Design the end segment of an artificial finger, 400 a year, one shape for all four fingers. With the joint axis as datum, it turns 85 degrees about the previous segment's tongue, which is 6.4 mm wide and 7.5 mm in radius, with front corners that reach 9.5 mm from the axis above and 8.6 mm below, on an M3 × 18 screw with a 5.5 mm locking nut; the nut goes on either side, depending on the finger. That segment's shoulders, 7.8 mm behind the axis, stop it when bent 5 degrees. A 0.7 mm closing wire pulls up to 130 N, bends no tighter than 9 mm radius and ends in a copper sleeve 4 mm across and 5 mm long, fitted before threading. A 2.5 mm elastic cord arrives 5 mm above the axis and ends in a knot 7 mm across and 6 mm long. A stretchy silicone cap covers the end. Neighbouring fingers stand 22 mm away, the pad bears 7 N, and parked cars reach 70 °C.

Two cords must end inside a body narrow enough for 22 mm spacing, so the tip is 15 mm wide. Its fork is 7.2 mm wide and leaves cheeks of 3.9 mm. Both cheeks have the same hexagonal seat, 5.9 mm across and 1 mm deep, which keeps a nut from turning and also takes a screw head. One shape therefore serves every finger.

The wire enters over a 9 mm radius sill. Its sleeve drops into a pocket open to the underside and bears on about 9 mm², or 14 MPa at 130 N. The elastic cord's knot lies in a 7.6 mm pocket in the nose, where the silicone cap covers it.

The end bends down 32 degrees to present its pad to the object. Teeth there hold the cap, and a second pad grips behind it. Square upper corners on the fork meet the shoulders as the open stop. ABS stands the heat; the tip is filament printed on its flat back, then drilled through both cheeks in one pass. The bent end rises from the bed at only 32 degrees, so it is printed on support.

CAD program (build123d, mm):

```python
"""Fingertip."""

import math
from build123d import *

DIGIT_REST = 5
SLOT_W = 7.2
SLOT_BACK = 9.2
EYE_R = 7.5
STOP_GAP = 0.05
SCREW_HOLE = 3.2
HEAD_SEAT_D, HEAD_SINK = 6.8, 1
NUT_SEAT_AF = 5.9
TENDON_D = 0.7
ELASTIC_D, ELASTIC_BORE, ELASTIC_Z, GROOVE_W = 2.5, 3, 5, 3.2
KNOT_POCKET = 7.6
KNOT_DEPTH = 7.5
THUMB_KNOT_D = 6.5
GUIDE_R = 9  # least radius of a face on which a tendon runs: D/d = 26
TENDON_WAY = 1.8
ANCHOR_Z, SILL_L, POCKET_W, POCKET_L = -1, 1.5, 4.6, 7.5
SHOULDER = 7.8
TIP_W, TIP_TOP, TIP_BEND, TIP_THICK = 15, 8, 32, 15.5
FINGER = dict(back=38, end=20, nose=4.4, belly=4.6, slot=20, knot=4, seat=16.5)
THUMB = dict(back=27, end=21.5, nose=1, belly=3.6, slot=15, knot=8, seat=19.5)
TOOTH_PITCH, TOOTH_DEPTH, PINCH_FACET = 3, 1.1, 2.5
MID_PAD_X, MID_PAD_L, MID_PAD_W, MID_PAD_Z = 20, 7.5, 14.6, -8.5
THUMB_PAD_X, THUMB_PAD_W, THUMB_PAD_H = 7.5, 16, 8
NOSE_KNOT = (11, -7)  # floor of the knot's pocket in a finger's bent end
BASE = (Align.CENTER, Align.CENTER, Align.MIN)


def point(place, *xyz):
    return (place * Pos(*xyz)).position


def facing(side, y):
    """On a hinge's axis, y to that side, with Z pointing outward."""
    return Pos(0, side * y, 0) * Rot(-90 * side, 0, 0)


def way(corners, radius):
    with BuildLine() as line:
        FilletPolyline(*corners, radius=radius)
    return line.wire()


def tunnel(path, d, shift=(0, 0, 0)):
    with BuildPart() as tube:
        with BuildSketch(Plane(path @ 0 + shift, z_dir=path % 0)):
            Circle(d / 2)
        sweep(path=path)
    return tube.part


def screw_seat(for_nut):
    """The recess in a fork's cheek, from its floor; the hexagonal one keeps a nut from turning, and also takes a head."""
    with BuildPart() as seat:
        with BuildSketch():
            if for_nut:
                RegularPolygon(NUT_SEAT_AF / 2, 6, major_radius=False)
            else:
                Circle(HEAD_SEAT_D / 2)
        extrude(amount=2 * HEAD_SINK)
        Cylinder(SCREW_HOLE / 2, TIP_W / 2 - HEAD_SINK, align=(Align.CENTER, Align.CENTER, Align.MAX))
    return seat.part


def bent(size):
    """On a tip's back where it bends, with X along the bent end."""
    return Pos(size["back"], 0, TIP_TOP) * Rot(0, TIP_BEND, 0)


def sill(size):
    """The centre (x, z) of the round over which the tendon enters a tip."""
    return size["seat"] - SILL_L, ANCHOR_Z - TENDON_D / 2 - GUIDE_R


def anchor_room(size):
    """The tendon's passage from the fork over the sill, and the end stop's pocket, which is open to the underside"""
    with BuildPart() as room:
        with BuildSketch(Plane.XZ):
            with Locations((SLOT_BACK - 1, ANCHOR_Z - TENDON_D / 2 + TENDON_WAY)):
                Rectangle(size["seat"] - SLOT_BACK + 1, 3 * TENDON_WAY, align=(Align.MIN, Align.MAX))
            SlotCenterPoint(Vector(sill(size)) + (SILL_L, 0), sill(size), 2 * GUIDE_R, mode=Mode.SUBTRACT)
        extrude(amount=TENDON_WAY / 2, both=True)
        with BuildSketch(Plane.YZ.offset(size["seat"])):
            SlotCenterPoint((0, MID_PAD_Z), (0, ANCHOR_Z), POCKET_W)
        extrude(amount=POCKET_L)
    return room.part


def knot_seat(size):
    if size is THUMB:
        return bent(size) * Pos(size["knot"] - 4, 0, THUMB_KNOT_D / 2 - 0.3) * Rot(0, 90, 0)
    return bent(size) * Pos(NOSE_KNOT[0], 0, NOSE_KNOT[1]) * Rot(0, 90, 0)


def knot_way(size):
    slot = [(SLOT_BACK, 0, ELASTIC_Z), (size["slot"] - 2, 0, ELASTIC_Z)]
    if size is THUMB:
        return way([*slot, point(bent(size), size["knot"] + 3, 0, 1.6)], 20)
    return way([*slot, point(bent(size), size["knot"], 0, -2.8), *(point(knot_seat(size), 0, 0, z) for z in (-2, 0.2))], 4)


def tip_form(size):
    """The plain outside of a tip: a flat back that runs out into the round, bent end."""
    half, under = TIP_W / 2, -EYE_R
    pad = point(bent(size), size["end"] + 5, 0, -TIP_THICK)
    crook = pad.X + (pad.Z - under) / math.tan(math.radians(TIP_BEND))
    with BuildPart() as form:
        with BuildSketch(Plane(bent(size) * Pos(size["end"], 0, -TIP_W / 2) * Plane.YZ.location)):
            Circle(half)
            Rectangle(2 * half, 60, align=(Align.CENTER, Align.MAX))
        extrude(amount=-90)
        with BuildSketch(Plane.XZ) as side:
            Polygon((-14, under), (crook, under), (pad.X, pad.Z), (80, pad.Z), (80, TIP_TOP), (-14, TIP_TOP), align=None)
            fillet(side.vertices().sort_by_distance((crook, under, 0))[0], 3)
        extrude(amount=12, both=True, mode=Mode.INTERSECT)
        nose = Axis((0, 0, 0), Plane(bent(size)).x_dir)
        palmar = [e for e in form.edges() if abs(abs(e.center().Y) - half) < 0.01 and max(v.Z for v in e.vertices()) < under + 0.01 and abs((e % 0.5).dot(nose.direction)) > 0.1
                  and Plane(bent(size)).to_local_coords(e.center()).Z < -TIP_THICK + 1]
        fillet(palmar, size["belly"])
        fillet(form.faces().sort_by(nose)[-1].edges(), size["nose"])
        chamfer(form.faces().sort_by(Axis.Z)[-1].edges().filter_by(GeomType.LINE).filter_by(Axis.X), 1.3)
    return form.part


size = FINGER
rest = DIGIT_REST

horn = (STOP_GAP - SHOULDER - TIP_TOP * math.sin(math.radians(rest))) / math.cos(math.radians(rest))
with BuildPart() as part:
    add(tip_form(size))
    if size is FINGER:  # a second grip pad, behind the gel cap
        with BuildSketch(Plane.YZ.offset(MID_PAD_X)):
            with Locations((0, MID_PAD_Z)):
                RectangleRounded(MID_PAD_W, -MID_PAD_Z, 1.5, align=(Align.CENTER, Align.MIN))
        extrude(amount=MID_PAD_L)
    else:  # for a thumb's tip, not made here: a raised pad and a pinching facet
        with BuildSketch(Plane(bent(size) * Pos(THUMB_PAD_X, 0, -TIP_THICK) * Plane.YZ.location)) as grip:
            Rectangle(THUMB_PAD_W, THUMB_PAD_H, align=(Align.CENTER, Align.MIN))
            fillet(grip.vertices().group_by(Axis.Y)[0], size["belly"])
        extrude(amount=size["end"] - size["nose"] - THUMB_PAD_X)
        split(bisect_by=Plane(bent(size) * Pos(size["end"] - PINCH_FACET, 0, -TIP_THICK) * Rot(0, -60, 0)))
    with BuildSketch(Plane.XZ):  # round cheeks, whose horns meet the first segment's shoulders
        with BuildLine():
            cheek = CenterArc((0, 0), EYE_R, 180 + rest, 85 - rest)
            Polyline(cheek @ 1, (0, -12), (-20, -12), (-20, 12), (horn, 12), (horn, TIP_TOP), cheek @ 0)
        make_face()
    extrude(amount=12, both=True, mode=Mode.SUBTRACT)
    with BuildSketch(Plane.XZ):  # fork
        Polygon((-20, -12), (SLOT_BACK, -12), (SLOT_BACK, 3), (EYE_R - 0.3, TIP_TOP + 1), (-20, TIP_TOP + 1), align=None)
    extrude(amount=SLOT_W / 2, both=True, mode=Mode.SUBTRACT)
    add([facing(side, TIP_W / 2 - HEAD_SINK) * screw_seat(size is FINGER or side > 0) for side in (-1, 1)], mode=Mode.SUBTRACT)

    with BuildSketch(Plane.XZ):  # open run of the elastic cord
        with Locations((0, ELASTIC_Z - ELASTIC_BORE / 2 - 0.4)):
            Rectangle(size["slot"], 8, align=Align.MIN)
    extrude(amount=GROOVE_W / 2, both=True, mode=Mode.SUBTRACT)
    add([tunnel(knot_way(size), ELASTIC_BORE), anchor_room(size)], mode=Mode.SUBTRACT)
    if size is FINGER:  # the cord is threaded past a hole in the back; its knot lies in the nose, under the gel cap
        with Locations(bent(size) * Pos(size["knot"], 0, 0)):
            Cylinder(ELASTIC_D / 2, 7, mode=Mode.SUBTRACT)
        with Locations(knot_seat(size)):
            Cylinder(KNOT_POCKET / 2, 2 * KNOT_DEPTH, align=BASE, mode=Mode.SUBTRACT)

    teeth = round((size["end"] - 10) / TOOTH_PITCH)
    with BuildSketch(Plane(bent(size) * Plane.XZ.location)):  # toothed pad
        with Locations(*[(size["end"] - 3.5 - k * TOOTH_PITCH, -TIP_THICK) for k in range(teeth)]):
            RegularPolygon(TOOTH_DEPTH, 4)
    extrude(amount=12, both=True, mode=Mode.SUBTRACT)
    with BuildSketch(Plane(bent(size) * Pos(size["end"], 0, -TIP_THICK) * Plane.YZ.location)):
        with GridLocations(TOOTH_PITCH, 0, 3, 1):
            RegularPolygon(TOOTH_DEPTH - 0.2, 4)
    extrude(amount=TOOTH_PITCH * (1 - teeth) - 3.5, mode=Mode.SUBTRACT)

result = part.part
```
